Between the wheels the robot's underside is open: steering cranks and rods need a guard against stones and slush. Datum: the robot's centre at ground level, x sideways, y rearward, z up.

A tub, x = ±86, has its underside at z = 114, with M5 threads at (±71.5, ±110). Button heads, 9.5 mm across, stand under it at (±71.5, ±190) and (±20, -219), and two spare holes at (±20, 219) must be covered. End covers begin at y = ±232. The moving gear comes down to z = 119 and out to x = ±209.

Your piece also carries two plastic skirts, each by two 3.5 mm tapping screws at x = ±261, y = ±120, z = 276. A sensor 14 mm across sits in each skirt at y = 0, z = 270; its body reaches in to x = ±253, and its lead goes on from there. Turned tyres reach in to y = ±166 at z = 125, or to ±158 at z = 113 when the wheel hangs down, and less far higher up. Nothing may hang below z = 100. We build 1,000 a year.

The guard has to pass under the gear and come up outside it to the skirts, so it is a wide trough. I bend it from 1.9 mm 5052 sheet and powder-coat it. The floor lies flat against the tub with its underside at z = 112, so the gear keeps about 5 mm.

From x = ±215 the sides slope out to ±261 and then stand upright behind the skirts. Turned tyres reach in furthest at axle height. So the floor is only 284 mm long there, and the sloping sides widen to 376 mm higher up, where the tyres curve away.

Tongues 218 mm wide run on under the tub to y = ±230. They close the gap to the end covers and cover the spare holes. Four M5 screws hold the pan. Holes of 12 mm clear the other screw heads, so that it lies flat, and a 20 mm hole in each side passes the sensor and its lead.

CAD program (FreeCAD, mm):

```python
"""Belly pan."""

import math
import FreeCAD as App
import Part
from FreeCAD import Vector

X, Y, Z = Vector(1, 0, 0), Vector(0, 1, 0), Vector(0, 0, 1)
BOTH = (-1, 1)
THIN = 1.9
CLEAR = {3: 3.4, 4: 4.5, 5: 5.5, 6: 6.6, 8: 9, 10: 11}
TUB_UNDER = 114
BATTERY_Y = (-202, 270)
PLUG_SPARE = 3
SOCKET_DEPTH = 28
BATTERY_SOCKET_Y = BATTERY_Y[0] - PLUG_SPARE - SOCKET_DEPTH / 2
RAIL_HOLE_X = 71.5
RAIL_SCREW_Y = 190
PAN_SCREW_Y = 110
SOCKET_SCREWS = [(s * 20, BATTERY_SOCKET_Y, TUB_UNDER) for s in BOTH]
PAN_UNDER, PAN_FOOT, PAN_KNEE, PAN_TOP = TUB_UNDER - THIN, (215, 142), (261, 190, 252), 290
NOSE_HALF = 115
NOSE_START = 232
SKIRT_SONAR = (273, 0, 270)
SKIRT_SCREWS = [(PAN_KNEE[0], s * 120, 276) for s in BOTH]


def mirrored(points):
    return [(s * p[0], *p[1:]) for s in BOTH for p in points]


def outline(points):
    """A face with corners (x, y), or (x, y, radius) where they are round."""
    corners, edges, ends = [Vector(p[0], p[1], 0) for p in points], [], []
    for k, p in enumerate(points):
        at, radius = corners[k], p[2] if len(p) > 2 else 0
        if not radius:
            ends.append((at, None, at))
            continue
        back = (corners[k - 1] - at).normalize()
        on = (corners[(k + 1) % len(points)] - at).normalize()
        half = back.getAngle(on) / 2
        run = radius / math.tan(half)
        middle = at + (back + on).normalize() * (radius / math.sin(half) - radius)
        ends.append((at + back * run, middle, at + on * run))
    for (start, middle, end), (following, _, _) in zip(ends, ends[1:] + ends[:1]):
        if middle is not None:
            edges.append(Part.Arc(start, middle, end).toShape())
        if (following - end).Length > 1e-6:
            edges.append(Part.makeLine(end, following))
    return Part.Face(Part.Wire(edges))


def symmetric(half):
    """An outline from its right half."""
    return outline(half + [(-p[0], *p[1:]) for p in reversed(half)])


def strip(points, t):
    """The section of a bent sheet: the metal lies left of the line, and the inside radius is one thickness."""
    line = [Vector(p[0], p[1], 0) for p in points]
    ways = [(b - a).normalize() for a, b in zip(line, line[1:])]
    near, far = [], []
    for at, a, b in zip(line, ways[:1] + ways, ways + ways[-1:]):
        inside = at + Z.cross(a + b) * (t / (1 + a.dot(b)))
        turn = a.cross(b).z
        radii = (0, 0) if abs(turn) < 1e-9 else (2 * t, t) if turn > 0 else (t, 2 * t)
        near.append((at.x, at.y, radii[0]))
        far.append((inside.x, inside.y, radii[1]))
    return outline(near + far[::-1])


def plate(face, placement, way):
    """Places a face drawn in XY and extrudes it."""
    face.Placement = placement
    return face.extrude(way)


def punch(points, way, d, reach=4):
    """Cutters for holes through the sheet that lies at these points."""
    return [Part.makeCylinder(d / 2, 2 * reach, Vector(*p) - way * reach, way) for p in points]


def pan_section():
    half = [(PAN_FOOT[0], PAN_UNDER), (PAN_KNEE[0], PAN_KNEE[2]), (PAN_KNEE[0], PAN_TOP)]
    return [(-x, z) for x, z in half[::-1]] + half


foot, knee, knee_z = PAN_FOOT[1], PAN_KNEE[1], PAN_KNEE[2]
tongue = NOSE_START - 2

upright = App.Placement(Vector(0, -foot, 0), App.Rotation(X, 90))
pan = plate(strip(pan_section(), THIN), upright, Y * (2 * foot))

extras = []
for s in BOTH:
    up = Vector(s * (PAN_KNEE[0] - PAN_FOOT[0]), 0, knee_z - PAN_UNDER)
    length = up.Length
    up.normalize()
    normal = Y.cross(up)
    wing = symmetric([(foot, 8), (knee - 2, length - 9, 3), (foot, length - 4)])
    slope = App.Placement(Vector(s * PAN_FOOT[0], 0, PAN_UNDER), App.Rotation(Y, up, normal))
    extras.append(plate(wing, slope, normal * (-s * THIN)))

flat = App.Placement(Vector(0, 0, PAN_UNDER), App.Rotation())
for s in BOTH:
    nose = symmetric([(160, s * foot), (NOSE_HALF - 6, s * (foot + 30), 20), (NOSE_HALF - 6, s * tongue, 4)])
    extras.append(plate(nose, flat, Z * THIN))

pan = pan.multiFuse(extras).removeSplitter()

cutters = punch(mirrored([(RAIL_HOLE_X, s * PAN_SCREW_Y, TUB_UNDER) for s in BOTH]), Z, CLEAR[5])
cutters += punch(mirrored([(RAIL_HOLE_X, s * RAIL_SCREW_Y, TUB_UNDER) for s in BOTH]) + SOCKET_SCREWS, Z, 12)
cutters += punch(mirrored(SKIRT_SCREWS), X, 4)
cutters += punch(mirrored([(PAN_KNEE[0], *SKIRT_SONAR[1:])]), X, 20)

result = pan.cut(cutters)
Part.show(result)
```
